- Links a robot's shoulder to its elbow.
- Datum: shoulder axis at its reducer's output face; "out" is away from the motors.
- Shoulder output: 250 mm across; 15 M12 screws, nine at radius 108 and six at 82.
- Elbow output: axis 870 mm up, face 14 mm inward, 168 mm across; 15 M8, nine at radius 72 and six at 55.
- Both outputs have their screws in three groups, centred 60, 180 and 300 degrees from up: three outer and two inner screws, each row 18 degrees apart.
- The motors' pinion screws stand 6 mm out of the shoulder's output face and 4 mm out of the elbow's, on the axes. Each output also needs two M6 grease ports.
- Zero gauges: reamed holes that open toward the motors, 12 mm at 194 up, 8 in front and 3 out, and 8 mm at 730 up and 30 out.
- Peak torque: 7,100 N m at the shoulder, 2,860 at the elbow.
- Stop buffers, 50 mm across, strike about 203 mm up, 108 in front and 79 out, and 229 up, 156 behind and 30 out, with up to 70 kN.
- The elbow housing's bumpers, with the lug behind them, sweep radii 111 to 146 round the elbow, 33 mm out from its face. They must meet a stop at radius 123.5, above the elbow.
- Harness clips and duct: 170 mm out, between 335 and 635 up.
- Hose holder: one M10, 672 up, 108 out, 116 behind.
- 300 a year.

Bending, twist and stop blows all pass through this link, so it is a closed box. Ductile iron takes the blows better than grey iron, and a cored sand casting makes box and hubs in one piece. A weldment would put seams beside the hubs, where the load turns.

- The shank is about 118 by 176 mm with 12 mm walls. With its rounded corners it bears about 7.1 × 10⁶ / 250,000 = 28 MPa at 7,100 N m. A stop's 70 kN, 229 mm up, makes 16,000 N m, or 64 MPa by the same sum, which ductile iron also bears.
- One core rests in both open hubs. Two 62 mm holes also open into the hollow.
- Each hub has a 4 mm deep pilot for its output. Its floor, 26 or 22 mm thick, takes the screws from outside.
- The elbow hub's radius is 108 mm, which stays inside the sweeping bumpers. The shank lies further out and passes behind them.
- A collar 196 mm across, with a 16 mm wall, joins that hub to the shank. It bears an estimated 80 MPa at the elbow's peak torque, still to be tested.

Lugs, tooth and harness pads are cast on.

The part in CadQuery (millimetres):

```python
"""Lower arm. The origin is on the shoulder's axis, 100 mm inward of its output's face; X runs up to the elbow, Y toward the motors and Z to the back."""

import math
import cadquery as cq

SHOULDER_X, SHOULDER_Z = 145, 540
LOWER_ARM = 870
SHOULDER_RANGE = (-90, 135)
OVERRUN = 1  # degrees past the controller's range
BUFFER, HORN_AT = (50, 40), (180, -178, 291)
TOOTH_R = 135
TOOTH_HALF = 7
ZERO_PIN = 8
SHOULDER_ZERO = (8, 194)
ELBOW_ZERO_R = 140
STOCK, DRAFT, BLEND = 3, 1.5, 6  # on cast faces
LEAD = 0.5  # lead-in chamfer
DRILL_POINT = 140
PITCH = {5: 0.8, 6: 1, 10: 1.5}
CLEAR = {8: 9, 12: 13.5}
TURRET_DECK = 340
SHOULDER_SEAT = -28
ARM_ROWS = [(-146, -205, -110, -146, 146), (20, -207, -110, -144, 146), (105, -215, -110, -126, 138), (195, -226, -112, -100, 128),
            (285, -240, -116, -82, 120), (375, -254, -128, -72, 113), (470, -262, -143, -72, 104), (580, -264, -144, -72, 101),
            (690, -262, -144, -68, 104), (785, -242, -141, -82, 106), (862, -172, -106, -100, 105), (974, -140, -102, -100, 104)]  # x, y0, y1, z0, z1
ARM_POWER = 4.5  # of the outlines: 2 an ellipse, 6 nearly square
ARM_WALL, ARM_HOLE_D = 12, 62
ARM_HOLES = [(317, -120, 22), (609, -144, 18)]
ARM_PAD_Y, ARM_PADS = -270, (345, 625)  # harness pads on the far side
ARM_HOLDER = (672, -208, 116)
ARM_BOSSES = {"shoulder": (212, -103, 72), "elbow": (LOWER_ARM - ELBOW_ZERO_R, -130, 30)}  # x, y and width of the bosses of the zero holes
HUB_PILOT, HUB_DISH, HUB_FLOOR = 4, 6, (26, 22)  # at the shoulder, at the elbow
COLLAR_D, COLLAR_DEPTH, COLLAR_SLANT, COLLAR_BLEND = 196, 48, 40, 4  # it joins the elbow's hub to the shank all round, and ends on a slant inside it
ELBOW_SEAT = -32
SHOULDER_RV = dict(out=250, high=72, out_screw=12, rings=(108, 82))
ELBOW_RV = dict(out=168, high=54, out_screw=8, rings=(72, 55))
X, Y, Z = cq.Vector(1, 0, 0), cq.Vector(0, 1, 0), cq.Vector(0, 0, 1)


def facing(way, at=(0, 0, 0)):
    return cq.Plane(at, X, way)


def polar(radius, angle):
    return radius * math.cos(math.radians(angle)), radius * math.sin(math.radians(angle))


def revolved(points, plane):
    """A half section of (radius, z) turned about the plane's normal."""
    section = cq.Plane(plane.origin, plane.xDir, plane.yDir * -1)
    return cq.Workplane(section).polyline(points).close().revolve(360, (0, 0, 0), (0, 1, 0))


def rod(d, z0, z1, plane):
    return cq.Workplane(plane).workplane(offset=z0).circle(d / 2).extrude(z1 - z0)


def lean(height):
    return abs(height) * math.tan(math.radians(DRAFT))


def pad(x0, x1, y0, y1, radius, heights):
    """A cast pad that is widest on the XY plane and has draft toward each of the heights."""
    sections = []
    for z in sorted({0, *heights}):
        a, b, c, d = x0 + lean(z), x1 - lean(z), y0 + lean(z), y1 - lean(z)
        wire = cq.Wire.makePolygon([cq.Vector(x, y, z) for x, y in ((a, c), (b, c), (b, d), (a, d))], close=True)
        sections.append(wire.fillet2D(radius, wire.Vertices()))
    return cq.Workplane(obj=cq.Solid.makeLoft(sections, True))


def roofed(shape, at, half):
    """The shape ended by stock over a face that stands square to the parting: draft makes a shallow roof of it."""
    rise = min(lean(half), 4)
    top = cq.Vector(*at) + Y * min(STOCK + rise, 5.8)
    for side in (1, -1):
        shape = shape.cut(cq.Workplane(facing(Y + Z * (side * rise / half), top)).rect(600, 600).extrude(100))
    return shape


def blended(body, tool, radius):
    """The two joined, with a fillet where their surfaces meet."""
    solid, own = tool.val(), cq.Compound.makeCompound(tool.edges().vals())

    def meets(edge):
        middle = cq.Vertex.makeVertex(*edge.positionAt(0.5).toTuple())
        return solid.distance(middle) < 0.01 < own.distance(middle)

    joined = body.union(tool)
    return joined.edges().filter(meets).fillet(radius)


def slice_outline(x, y0, y1, z0, z1, slope):
    """The outline across X at x: y0 to y1 wide at height 0, z0 to z1 high. Both halves lean in by slope, the draft."""
    y, half, edges = (y0 + y1) / 2, (y1 - y0) / 2, []
    for high in (z1, z0):
        inward = min(slope * abs(high), 0.6 * half)
        fine = []
        for k in range(401):
            t = k * math.pi / 400
            rise = abs(math.sin(t)) ** (2 / ARM_POWER) if 0 < k < 400 else 0
            across = math.copysign(abs(math.cos(t)) ** (2 / ARM_POWER), math.cos(t))
            fine.append(cq.Vector(x, y + (half - inward * rise) * across, high * rise))
        run = [0]
        for a, b in zip(fine, fine[1:]):
            run.append(run[-1] + (b - a).Length)
        points = [fine[0]]
        for k in range(1, 12):
            s = run[-1] * k / 12
            i = sum(r <= s for r in run) - 1
            points.append(fine[i] + (fine[i + 1] - fine[i]) * ((s - run[i]) / (run[i + 1] - run[i])))
        points.append(fine[-1])
        ways = [cq.Vector(0, -inward, way * high).normalized() * (run[-1] / 12) for way in (1, -1)]
        edges.append(cq.Edge.makeSpline(points, tangents=ways, parameters=[float(k) for k in range(13)], scale=False))
    return cq.Wire.assembleEdges(edges)


def rounded(row, depth):
    """Rows that close an end over depth: a barrel about Y."""
    x, y0, y1, z0, z1 = row
    return [(x + depth * (1 - math.sqrt(1 - f * f)), y0, y1, z0 * f, z1 * f)
            for f in (0.12, 0.2, 0.3, 0.4, 0.5, 0.6, 0.7, 0.8, 0.87, 0.93, 0.97, 0.99, 1)]


def inside(rows, wall, past=1):
    """Rows of the room within the wall, which runs past its open ends."""
    out = []
    for k, r in enumerate(rows):
        a, b = rows[max(k - 1, 0)], rows[min(k + 1, len(rows) - 1)]
        x = r[0] + past * ((k == len(rows) - 1) - (k == 0))
        out.append((x, *(r[i] + wall * math.hypot(1, (b[i] - a[i]) / (b[0] - a[0])) * (1 if i % 2 else -1) for i in range(1, 5))))
    return out


def even(rows):
    """Rows at even steps, on curves that pass through the given ones and never overshoot them: a loft through uneven sections bulges."""
    steps = [math.hypot(b[0] - a[0], max(abs(v - u) for u, v in zip(a[1:], b[1:]))) for a, b in zip(rows, rows[1:])]
    rates = [[(v - u) / h for u, v in zip(a, b)] for a, b, h in zip(rows, rows[1:], steps)]
    slopes = [rates[0], *([2 * p * q / (p + q) if p * q > 0 else 0 for p, q in zip(a, b)] for a, b in zip(rates, rates[1:])), rates[-1]]
    out, count = [], min(max(round(sum(steps) / 15), 20), 40)
    for i in range(count):
        s, k = i * sum(steps) / (count - 1), 0
        while k < len(steps) - 1 and s > steps[k]:
            s, k = s - steps[k], k + 1
        t, h = s / steps[k], steps[k]
        out.append([(1 + 2 * t) * (1 - t) ** 2 * a + t * (1 - t) ** 2 * h * p + t * t * (3 - 2 * t) * b + t * t * (t - 1) * h * q
                    for a, b, p, q in zip(rows[k], rows[k + 1], slopes[k], slopes[k + 1])])
    return out


def lofted_body(rows):
    """A smooth solid along X through rows (x, y0, y1, z0, z1)."""
    rows, wires = even(rows), []
    for k, r in enumerate(rows):
        a, b = rows[max(k - 1, 0)], rows[min(k + 1, len(rows) - 1)]
        steep = min(math.hypot(1, max(abs(b[1] - a[1]), abs(b[2] - a[2])) / (b[0] - a[0])), 4)
        wires.append(slice_outline(*r, math.tan(math.radians(DRAFT)) * steep))
    return cq.Workplane(obj=cq.Solid.makeLoft(wires))


def point_depth(d, tip=DRILL_POINT):
    return d / 2 / math.tan(math.radians(tip / 2))


def drilled(d, depth):
    return revolved([(0, -depth - point_depth(d)), (d / 2, -depth), (d / 2, 0), (0, 0)], cq.Plane.XY())


def tapped(d, depth):
    core, deep = round(d - PITCH[d] + 0.01, 1), depth + 2 * PITCH[d]
    return revolved([(0, -deep - point_depth(core)), (core / 2, -deep), (core / 2, -depth), (d / 2, -depth), (d / 2, 0), (0, 0)], cq.Plane.XY())


def reamed(d, depth, over=0):
    """In a jig the drill has a point of 118 degrees, and the reamer goes down to it."""
    core, deep = d - 0.2, depth + 1
    return revolved([(0, -deep - point_depth(core, 118)), (core / 2, -deep), (d / 2, -deep), (d / 2, over), (0, over)], cq.Plane.XY())


def placed(tool, plane, points=((0, 0),)):
    return cq.Workplane(plane).pushPoints(list(points)).eachpoint(lambda loc: tool.val().moved(loc), True)


def output_holes(unit):
    """The screws of a reducer's output; a solid carrier has them in three groups between its cranks."""
    outer, inner = unit["rings"]
    return [polar(r, group + a) for group in (60, 180, 300) for r, a in ((outer, -18), (outer, 0), (outer, 18), (inner, 9), (inner, -9))]


HORN_TILT = SHOULDER_RANGE[1] + OVERRUN - 90
HORN_FACE = cq.Location(HORN_AT) * cq.Location((0, 0, 0), (0, 1, 0), HORN_TILT) * cq.Location((0, 0, 0), (1, 0, 0), DRAFT)
ARM_HUBS = {"shoulder": (facing(Y, (0, SHOULDER_SEAT - SHOULDER_RV["high"], 0)), SHOULDER_RV, HUB_FLOOR[0], 141),
            "elbow": (facing(Y, (LOWER_ARM, ELBOW_SEAT - ELBOW_RV["high"], 0)), ELBOW_RV, HUB_FLOOR[1], 108)}  # carrier's face, reducer, floor, outer radius
ARM_CLIPS = [(ARM_PADS[0] - 10, 20), (ARM_PADS[1] + 10, 20)]
DUCT_SCREWS = [(x, z) for x in (ARM_PADS[0] + 10, ARM_PADS[1] - 10) for z in (-47, 47)]
REAR_LUG = (210, 248)
REAR_LUG_Z = SHOULDER_Z - TURRET_DECK - BUFFER[1] - polar(REAR_LUG[1] - 4, OVERRUN)[1]
FRONT_PAD = (cq.Location((0, 0, 0), (0, 1, 0), -HORN_TILT) * cq.Location((-SHOULDER_X, 0, -SHOULDER_Z))
             * HORN_FACE * cq.Location((0, BUFFER[0] / 2, BUFFER[1]))).toTuple()[0]  # where the forward buffer first touches


def lower_arm_skin():
    elbow = ARM_HUBS["elbow"][0]
    tooth = (
        cq.Workplane(elbow).workplane(offset=-40)
        .polyline([(0, 0), polar(200, -TOOTH_HALF), polar(200, TOOTH_HALF)]).close().extrude(50)
        .intersect(rod(2 * TOOTH_R, -40, 10, elbow))
        .intersect(pad(LOWER_ARM + 40, LOWER_ARM + 160, elbow.origin.y - 35, elbow.origin.y + 3, 2, [-30, 30]))
    )

    skin = lofted_body(rounded(ARM_ROWS[0], 146) + ARM_ROWS[1:-1] + rounded(ARM_ROWS[-1], -102)[::-1])
    for hub, _, _, radius in ARM_HUBS.values():
        drum = revolved([(0, -44), (radius - 30, -44), (radius, -30), (radius, 20), (0, 20)], hub)
        drum = drum.edges(cq.selectors.NearestToPointSelector(hub.toWorldCoords((0, 0, -30)).toTuple())).fillet(10)
        skin = skin.union(roofed(drum, hub.toWorldCoords((0, 0, HUB_PILOT)).toTuple(), radius))

    across, along = polar(1, COLLAR_SLANT)
    slant = cq.Plane(elbow.toWorldCoords((0, 0, -COLLAR_DEPTH)), Z, cq.Vector(-along, across, 0))
    collar = rod(COLLAR_D, -110, -20, elbow).cut(cq.Workplane(slant).rect(600, 600).extrude(-300))
    skin = blended(skin, collar, COLLAR_BLEND)

    for x in ARM_PADS:
        skin = skin.union(pad(x - 23, x + 23, ARM_PAD_Y - 5, -215, 6, [-57, 57]))
    height = ARM_HOLDER[2] + STOCK
    holder = revolved([(0, 0), (24 + lean(height), 0), (24, height), (0, height)], facing(Z, (*ARM_HOLDER[:2], 0)))
    skin = blended(skin, holder, BLEND)

    skin = skin.union(pad(*REAR_LUG, -168, -106, 8, [REAR_LUG_Z]))  # for the rear buffer
    front = pad(FRONT_PAD[0] - 30, FRONT_PAD[0] + 36, HORN_AT[1] - 30, HORN_AT[1] + 32, 12, [FRONT_PAD[2]])  # for the forward buffer
    skin = blended(skin, front, 2)

    for x, y, d in ARM_BOSSES.values():
        boss = revolved([(0, -22), (d / 2 + 12, -22), (d / 2, 0), (d / 2, 10), (0, 10)], facing(Y, (x, y, 0)))
        skin = skin.union(roofed(boss, (x, y, 0), d / 2))
    return skin.union(tooth)


def lower_arm_core():
    rows = [(135, -218, -111, -116, 134), *ARM_ROWS[3:9], (760, -248, -144, -74, 104)]
    core = lofted_body(inside(rows, ARM_WALL))
    for hub, unit, floor, _ in ARM_HUBS.values():
        core = core.union(rod(unit["out"] - 4, -190, -floor - STOCK, hub))
        core = core.union(rod(88, -190, HUB_DISH - floor, hub))
    core = core.union(cq.Workplane("YZ", origin=(100, -166, 0)).circle(28).extrude(50))
    return core.union(cq.Workplane("YZ", origin=(740, -190, 0)).circle(25).extrude(70))


arm = lower_arm_skin().cut(lower_arm_core())

# core holes
r = ARM_HOLE_D / 2
for at in ARM_HOLES:
    arm = arm.cut(revolved([(0, -28), (r, -28), (r, -4), (r + 4 + 4.5, 4.5), (0, 4.5)], facing(Y, at)))

# zero bosses and their holes
for x, y, d in ARM_BOSSES.values():
    arm = arm.cut(rod(d + 22, 0, 6, facing(Y, (x, y, 0))))
arm = arm.cut(placed(reamed(12, 12), facing(Y, (SHOULDER_ZERO[1], ARM_BOSSES["shoulder"][1], -SHOULDER_ZERO[0]))))
arm = arm.cut(placed(reamed(ZERO_PIN, 7, over=1), facing(Y, (*ARM_BOSSES["elbow"][:2], 0))))

for hub, unit, floor, radius in ARM_HUBS.values():
    r = unit["out"] / 2
    dish = facing(Y * -1, hub.toWorldCoords((0, 0, HUB_DISH - floor)))
    arm = (
        arm.cut(rod(2 * radius + 8, HUB_PILOT, HUB_PILOT + 12, hub))  # hub face
        .cut(revolved([(0, 0), (r, 0), (r, HUB_PILOT - LEAD), (r + LEAD, HUB_PILOT), (0, HUB_PILOT)], hub))  # pilot
        .cut(rod(40, -11, 0, hub))  # pinion room
        .cut(placed(drilled(CLEAR[unit["out_screw"]], floor + 1), hub, output_holes(unit)))  # screws
        .cut(rod(unit["out"] - 8, -floor - 5, -floor, hub))  # screw floor
        .cut(placed(tapped(6, floor + 7), dish, [polar(32, 120), polar(32, 240)]))  # grease
    )

# harness pads, clips and duct screws
far_side = facing(Y * -1, (0, ARM_PAD_Y, 0))
for x in ARM_PADS:
    arm = arm.cut(cq.Workplane(far_side).center(x, 0).rect(60, 130).extrude(12))
arm = arm.cut(placed(tapped(6, 12), far_side, ARM_CLIPS))
arm = arm.cut(placed(tapped(5, 10), far_side, DUCT_SCREWS))

# holder boss and its screw
arm = arm.cut(rod(60, 0, 6, facing(Z, ARM_HOLDER)))
arm = arm.cut(placed(tapped(10, 18), facing(Z, ARM_HOLDER)))

result = arm
```
